A pair of these joins a hydraulic cylinder to the side faces of a sliding toothed rack, 80 pieces a year. The rack is 60 mm wide, and its tooth roots lie 36.5 mm in from its back; the cylinder's 25 mm pin runs parallel to the width, 90 mm behind that back and 44 mm from the rack's end, with a 59 mm rod eye between the lugs. The cylinder pushes along the rack with up to 50 kN, half on each piece, and at the end of travel a fixed rib stands 40 mm beyond the pin's axis. Level with the rib's end begins the rack's plastic guide, whose flanks cover the rack's sides for 18 mm from its back. The rack is of 42CrMo4, quenched and tempered, and its teeth are induction hardened.

The pin stands far off the rack, so bending decides. Each lug sees 25 kN x 90 mm = 2.25 kN m where it leaves the rack. A section of 70 x 12 mm has 9,800 mm³, which gives 230 MPa at full pressure, within S355.

The width cannot grow much: with 35 mm from the pin's axis to each flank, 5 mm are left to the rib and to the guide. The foot laps the rack's side by 30 mm, which gives the seams length in two directions and stays 6.6 mm clear of the tooth roots. From foot to pin is 120 mm.

The seams run all round the lap. The one on the flank toward the guide has a leg of 3 mm, since one of 6 mm would strike the guide at the end of travel; the other three have 6 mm. At full pressure the throats see 190 MPa at most, and a fillet on S355 may carry 240. The rack's steel cracks beside a cold seam, so it is heated to 250 °C for welding and cools slowly under cover. That still leaves a hard zone beside the seams, so the rack is then tempered at 560 °C, below its steel's own temper, all before its teeth are hardened. The hardening stops short of the lugs: the foot's seam ends 0.6 mm from the tooth roots and would be quenched hard again, and no pinion reaches the teeth there.

It is a plain flat profile, laser cut. The 25 mm holes are drilled and reamed through both lugs after welding, so that the pin goes in straight.

CAD program (CadQuery, mm):

```python
"""Long lug. y = 0 is the edge of its foot, 30 mm in from the rack's back; y points to the pin, x along the rack. The hole is drawn as reamed; the laser leaves it out."""

import cadquery as cq

width, reach, hole, t = 70, 120, 25, 12

r = width / 2
result = (
    cq.Workplane("XY")
    .moveTo(-r, reach)
    .lineTo(-r, 0)
    .lineTo(r, 0)
    .lineTo(r, reach)
    .threePointArc((0, reach + r), (-r, reach))
    .close()
    .moveTo(0, reach)
    .circle(hole / 2)
    .extrude(t)
)
```
